We need the housing that closes the back of a robot's base and carries its cable sockets. Heights are from the floor, depths from the base's machined rear face.

- That face is 400 mm wide. It has an opening 336 mm wide, from height 12 to 102, and four M8 threads, at ±184 across and heights 24 and 78. A 0.8 mm gasket lies between.
- From height 112 to 192 the base overhangs the face by 47 mm. The overhang's top has a recess 3 mm deep and 375 wide, running 33 mm forward from its rear edge, and 41 mm over the middle 35 mm of its width.
- A socket plate, 340 x 88 x 5, is centred at height 50. Six M5 screws hold it, at 0 and ±120 across and ±38 up. It squeezes a foam ring, 327 x 63 outside, from 5 to 3.4 mm.
- A circuit board, 112 x 48, stands 30 mm inside the plate and goes in with it. It is centred 100 mm to the left, seen from behind.
- The cabinet's plugs stick out behind the plate, and need shelter from falling chips and coolant, with hand access from below.

End within 265 mm of the face. IP54; 800 a year.

The box must join a sealed room to an open shelter, and at 800 a year one A356 sand casting does both without seams. The hood's walls are about 6 mm thick, with 1° of draft toward the tip. It ends 194 mm behind the base's face and is open below, so hands reach the plugs.

Only the mounting face is milled all over, since the rubber gasket needs it flat. Four M8 screws run right through to the base; their heads sit on spot-faced 18 mm bosses, outside the sealed opening.

The wall behind the socket plate is 13 mm thick, so the M5 holes, just under 10 mm deep, stay blind and leak nothing. A cast recess 3.4 mm deep takes the foam: the plate comes down on metal, and the recess sets the squeeze.

The roof runs 32 mm forward into the base's recess, and 40 mm at a tab in the middle, so coolant that falls on the joint lands on metal. Some still runs into the 1.5 mm gap round the roof's edge, passes beneath it and drops behind the overhang, where it drains off at the sides; there the rubber gasket alone keeps it out. An M5 earth screw has its own boss inside.

CAD program (CadQuery, mm):

```python
"""Connector box. x runs forward, and the base's machined rear face lies at x = -355; z is the height from the floor."""

import math
import cadquery as cq

STOCK = 3  # machining stock on castings
DRAFT = 1  # on tall walls that lie along the draw of their cores
TAPER = math.tan(math.radians(DRAFT))
EDGE = 0.5  # lead-in on turned ends, and the break on cut edges that a hand meets
RUBBER_SQUEEZED = 0.8
FOAM_SQUEEZED = 3.4
PITCH = {3: 0.5, 4: 0.7, 5: 0.8, 6: 1, 8: 1.25, 10: 1.5, 12: 1.75}
CLEARANCE = {3: 3.4, 4: 4.5, 5: 5.5, 6: 6.6, 8: 9, 10: 11, 12: 13.5}


def grid(us, vs):
    return [(u, v) for u in us for v in vs]


SOLE = 3
BLOCK_STEP = -355
BLOCK_REAR = -402
BLOCK_HALF = 200
BLOCK_LEDGE = 112
WINDOW_HALF = 168
WINDOW_TOP = 102
BOX_EARTH_AT = (-120, 91)
BOX_FACE = BLOCK_STEP - RUBBER_SQUEEZED
BOX_BOLTS, BOX_BOSS, BOX_SEAT = grid((-184, 184), (24, 78)), 18, BLOCK_REAR - 1  # their heads bear on spot-faced bosses
BOX_TIP, BOX_BROW, BOX_TOP, BOX_WALL, BOX_GAP = -549, 98, 195, 6, 1.5
FLAP_X, FLAP_HALF, FLAP_Z, FLAP_TAB = -370, 186, 190.5, (8, 16)  # the box's roof laps over the seam, into a recess of the base
PANEL_Z = 50
PANEL_WINDOW = (316, 52)
PANEL_RECESS = (328, 64)
PANEL_WALL = 13
PANEL_BOLTS = grid((-120, 0, 120), (-38, 38))
HUB_STOCK = 2

BOX_HALF, BOX_FRONT, BROW_X, LIP_Z, HOOD_FRONT, BOX_ROUND = BLOCK_HALF - 1, BOX_FACE + STOCK, -447, 160, BLOCK_REAR - BOX_GAP, 2.5
HOOD_TIP_TOP = BOX_TOP - (HOOD_FRONT - BOX_TIP) * TAPER


def across(x, z=0):
    """A workplane square to x, with y and z as its axes."""
    return cq.Workplane("YZ", origin=(x, 0, z))


def rounded_block(y0, z0, y1, z1, radius, start, end):
    """A block between two values of x, with its long edges rounded."""
    return (
        across(start)
        .center((y0 + y1) / 2, (z0 + z1) / 2)
        .rect(y1 - y0, z1 - z0)
        .extrude(end - start)
        .edges("|X")
        .fillet(radius)
    )


def panel_block(size, radius, start, end):
    width, height = size
    return rounded_block(-width / 2, PANEL_Z - height / 2, width / 2, PANEL_Z + height / 2, radius, start, end)


def tapped(x, z, way, points, size, engaged):
    """Tapped holes that start at x; way: the side that the drill comes from."""
    pitch = PITCH[size]
    thread = engaged + 1.5 * pitch
    depth = thread + 1.5 * pitch + 0.3
    drill = round(size - pitch + 0.01, 1)
    drilled = across(x, z).pushPoints(points).circle(drill / 2).extrude(-way * depth)
    return drilled.union(across(x, z).pushPoints(points).circle(size / 2).extrude(-way * thread))


def hood_hollow():
    """The hood over the cabinet's plugs is open below."""
    half = BOX_HALF - BOX_WALL
    front, front_half = HOOD_FRONT - BOX_WALL, half - (BOX_FRONT - HOOD_FRONT) * TAPER
    tip, tip_half = BOX_TIP + BOX_WALL - 1, half - (BOX_FRONT - BOX_TIP) * TAPER
    plan = (
        cq.Sketch()
        .polygon([(front, front_half), (tip, tip_half), (tip, -tip_half), (front, -front_half), (front, front_half)])
        .vertices()
        .fillet(6)
    )
    bottom, top = BOX_BROW - 1, HOOD_TIP_TOP - BOX_WALL + 1
    return (
        cq.Workplane("XY", origin=(0, 0, bottom))
        .placeSketch(plan)
        .extrude(top - bottom, taper=DRAFT)
        .faces(">Z")
        .edges()
        .fillet(4)
    )


def box_outside():
    """Sides and roof draw in toward the tip by the draft."""
    box = (
        cq.Workplane("XZ")
        .polyline([
            (BOX_FRONT, SOLE), (BLOCK_REAR, SOLE), (BLOCK_REAR, BOX_BROW), (BROW_X, BOX_BROW), (BOX_TIP, LIP_Z), (BOX_TIP, HOOD_TIP_TOP),
            (HOOD_FRONT - 4, BOX_TOP), (HOOD_FRONT, BOX_TOP), (HOOD_FRONT, BLOCK_LEDGE - BOX_GAP), (BOX_FRONT, BLOCK_LEDGE - BOX_GAP),
        ])
        .close()
        .extrude(BOX_HALF + 1, both=True)
    )
    for x, z, radius in ((BLOCK_REAR, BOX_BROW, 3), (BROW_X, BOX_BROW, 6), (BOX_TIP, LIP_Z, 6), (BOX_TIP, HOOD_TIP_TOP, 4)):
        box = box.edges(cq.selectors.NearestToPointSelector((x, 0, z))).fillet(radius)

    front, tip = [(x, BOX_HALF - (BOX_FRONT - x) * TAPER) for x in (BOX_FRONT + 1, BOX_TIP - 1)]
    sides = (
        cq.Workplane("XY")
        .polyline([front, tip, (tip[0], -tip[1]), (front[0], -front[1])])
        .close()
        .extrude(BOX_TOP + 1)
    )
    box = box.intersect(sides)
    box = box.faces("<Y or >Y").edges("not >X").fillet(BOX_ROUND)

    flap_rear = BLOCK_REAR - 4
    for end, half in ((FLAP_X, FLAP_HALF), (FLAP_X + FLAP_TAB[0], FLAP_TAB[1])):
        flap = (
            cq.Workplane("XY", origin=(flap_rear, 0, FLAP_Z))
            .box(end - flap_rear, 2 * half, BOX_TOP - FLAP_Z, centered=(False, True, False))
            .edges("|Z and >X")
            .fillet(3)
        )
        box = box.union(flap)

    for y, z in BOX_BOLTS:
        boss = cq.Solid.makeCone(
            BOX_BOSS / 2 - HUB_STOCK, BOX_BOSS / 2 + 2, HUB_STOCK + 2,
            cq.Vector(BOX_SEAT - HUB_STOCK, y, z), cq.Vector(1, 0, 0),
        )
        box = box.union(cq.Workplane(obj=boss))
    return box.cut(hood_hollow())


def box_room():
    """Room for the sockets' leads and the battery board."""
    earth_y, earth_z = BOX_EARTH_AT
    room = rounded_block(-WINDOW_HALF, SOLE + BOX_WALL + 2, WINDOW_HALF, WINDOW_TOP, 8, BLOCK_REAR + PANEL_WALL, BOX_FRONT + 25)
    return (
        room
        .cut(rounded_block(earth_y - 8, earth_z - 8, earth_y + 8, WINDOW_TOP + 8, 6, BLOCK_REAR, BOX_FRONT))
        .union(panel_block(PANEL_WINDOW, 2, BLOCK_REAR - 25, BLOCK_REAR + PANEL_WALL + 1))
        .union(panel_block(PANEL_RECESS, 8, BLOCK_REAR - 25, BLOCK_REAR + FOAM_SQUEEZED))
    )


def face_outline(by):
    """The outline of the mounting face, grown on all sides."""
    return (
        cq.Sketch()
        .rect(2 * (BOX_HALF + by), BLOCK_LEDGE - BOX_GAP - SOLE + 2 * by)
        .vertices()
        .fillet(BOX_ROUND + by)
    )


def rim_cutter():
    """Breaks the edge round the mounting face."""
    middle = (SOLE + BLOCK_LEDGE - BOX_GAP) / 2
    low, high = -2.5, 1
    kept = (
        across(BOX_FACE + low, middle)
        .placeSketch(
            face_outline(-EDGE - low),
            face_outline(-EDGE - high).moved(cq.Location(cq.Vector(0, 0, high - low))),
        )
        .loft(ruled=True)
    )
    return across(BOX_FACE - 2, middle).placeSketch(face_outline(1)).extrude(2.5).cut(kept)


box = box_outside().cut(box_room())

# mounting face
box = box.cut(across(BOX_FACE).rect(2 * (BLOCK_HALF + 8), 2 * (BLOCK_LEDGE + 8)).extrude(STOCK + 1))

# mounting screws
screw_depth = BOX_FACE - BOX_SEAT + HUB_STOCK + 1
box = box.cut(across(BOX_FACE).pushPoints(BOX_BOLTS).circle(CLEARANCE[8] / 2).extrude(-screw_depth))

# screw seats
box = box.cut(across(BOX_SEAT).pushPoints(BOX_BOLTS).circle((BOX_BOSS + 2) / 2).extrude(-(HUB_STOCK + 1)))

# plate screws
box = box.cut(tapped(BLOCK_REAR, PANEL_Z, -1, PANEL_BOLTS, 5, 7))

# earth screw
box = box.cut(tapped(BOX_FACE, 0, 1, [BOX_EARTH_AT], 5, 9))

# rim of the mounting face
box = box.cut(rim_cutter())

result = box
```
